A coil turnstile is held at each of its three stations by a pin that rises from the fixed base into the turning deck. This part is the deck's side of that lock. Heights are from the deck's underside.

- Deck: 55 thick, bored 100 at radius 640 from the slewing axis, with a sink 113 across and 8 deep from below. A cover lies on top.
- Pin: shank 69.84, with a nose 15 long that tapers at 25° a side to 56. Its tip rises to height 50.
- The pin must catch a deck that stands up to 10 off station.
- The pin pushes up with 15 kN. On the taper, without friction, that gives 15 / tan 25° = 32 kN sideways.
- Blows on the arms must not drive the pin down.
- Play here may shift an arm's tip, at radius 2,200, by 2.5 either way.
- Sensors pass 3 below the deck, so nothing may protrude.
- For service the pin is lifted out through the part.
- 30 a year.

The nose slides on this part under load at every index, so it needs a hard surface over a tough core. It is turned from 16MnCr5, case hardened to 60 HRC, and ground on seat and bore.

The bore is a straight 71. A tapered one would turn a side blow into a downward push on the pin. Over the 69.84 shank it leaves ±0.58, which is ±2.0 at the arm's tip. It runs right through, so the pin can be drawn out upward.

At the bottom a flare 6 deep opens the bore to 77. The 56 nose then enters with 10.5 to spare on each side. Without the flare that would be 7.5, too little.

The body is pressed into the deck from below with 0.1 interference. A rim 112 across and 8 thick fills the sink flush and bears upward on the deck, so the pin's thrust doesn't rely on the press fit. A small relief beside the rim lets the grinding wheel run out. The 0.8 radius in its corner still reaches 0.55 past the edge of the deck's bore. Left sharp, that edge would hold the rim 0.2 proud of the deck's underside. So the deck's designer is asked for a chamfer of 1 x 45° on the bore at the sink's floor. It clears the radius, and lies beside the relief, so the press fit loses no length.

The model, in FreeCAD:

```python
"""Lock socket. Pressed into the deck from below; its rim takes the thrust of the pin's nose. The bore is straight, so no blow drives the pin back."""

import FreeCAD as App
import Part
from FreeCAD import Vector

PRESS, LEAD_IN = 0.1, (1, 3)  # interference on the diameter; chamfer of an entering end, across and along
SOCKET_D, SOCKET_H, SOCKET_RIM_D, SOCKET_RIM_T, SOCKET_RELIEF = 100, 50, 112, 8, (2.5, 0.3, 1.1)
SOCKET_BORE, SOCKET_MOUTH = 71, (3, 6)  # mouth and nose catch the head 10 either side of a station
TURNED_R = 0.8  # inside corners of hardened pieces


def lathe(*profile):
    """Revolves an outline of (radius, z) about z."""
    points = [Vector(radius, 0, z) for radius, z in profile]
    outline = Part.Face(Part.makePolygon(points + points[:1]))
    return outline.revolve(Vector(0, 0, 0), Vector(0, 0, 1), 360)


def circles_at(shape, z):
    """The edges of a turned piece at this height, from the axis outward."""
    circles = [e for e in shape.Edges if isinstance(e.Curve, Part.Circle) and abs(e.Curve.Center.z - z) < 0.1]
    return sorted(circles, key=lambda e: e.Curve.Radius)


seat, rim, (across, along), (width, depth, ramp) = (SOCKET_D + PRESS) / 2, SOCKET_RIM_D / 2, LEAD_IN, SOCKET_RELIEF
r, (flare, mouth) = SOCKET_BORE / 2, SOCKET_MOUTH
relief = [(seat - depth, SOCKET_RIM_T), (seat - depth, SOCKET_RIM_T + width - ramp), (seat, SOCKET_RIM_T + width)]  # DIN 509 E
socket = lathe((r, mouth), (r + flare, 0), (rim, 0), (rim, SOCKET_RIM_T), *relief, (seat, SOCKET_H - along), (seat - across, SOCKET_H), (r, SOCKET_H))
socket = socket.makeFillet(TURNED_R, [circles_at(socket, SOCKET_RIM_T)[0]])

result = socket
Part.show(result)
```
